On a robot's crank pin, 25 mm across, a spherical bearing must stand off from the crank so that the rod's eye doesn't rub. With the crank's flat boss, 44 mm across, as zero, the bearing's inner ring begins at 4 mm; its end face is 29.3 mm across. Chamfers open the bores of the boss and the inner ring to 26 mm at these faces. The eye begins at 2 mm, has a 38 mm opening and tilts slightly on the bearing. The pin's end screw pulls the inner ring toward the boss with up to 20 kN. The rod's load goes through the pin. It works in a dusty shop, and 1,000 are needed a year.

The load is pure squeeze, so a plain ring 4 mm long does the job. Its outside is 29 mm: as large as the bearing's end face allows, and still 4.5 mm clear of the eye's opening all round, so the eye can tilt. The bore is 25.2 mm, which slides over the pin by hand.

With its own 0.3 mm chamfers outside and its neighbours' chamfers inside, the ring bears between 26 and 28.4 mm diameter, about 103 mm². At 20 kN that is 195 MPa, which C45 takes without setting, so the clamp stays tight. I turn it from bar, with both faces square to the bore so that the inner ring isn't tipped, and zinc plate it against rust.

CAD program (FreeCAD, mm):

```python
"""Rod sleeve, along z. The crank's boss is at z = -34, and the bearing's inner ring begins at z = -30."""

import FreeCAD as App
import Part
from FreeCAD import Vector

ROD_Y = -20

ROD_BEARING = (25, 42, 20)
ROD_SEAT_Y = -34
ROD_COLLAR = 29
BALL_FROM = ROD_Y - ROD_BEARING[2] / 2


def bush(d, bore, z0, z1, chamfer):
    base = Vector(0, 0, z0)
    shape = Part.makeCylinder(d / 2, z1 - z0, base).cut(Part.makeCylinder(bore / 2, z1 - z0, base))
    rims = [e for e in shape.Edges if isinstance(e.Curve, Part.Circle)]
    return shape.makeChamfer(chamfer, rims)


sleeve = bush(ROD_COLLAR, ROD_BEARING[0] + 0.2, ROD_SEAT_Y, BALL_FROM, 0.3)

result = sleeve
Part.show(result)
```
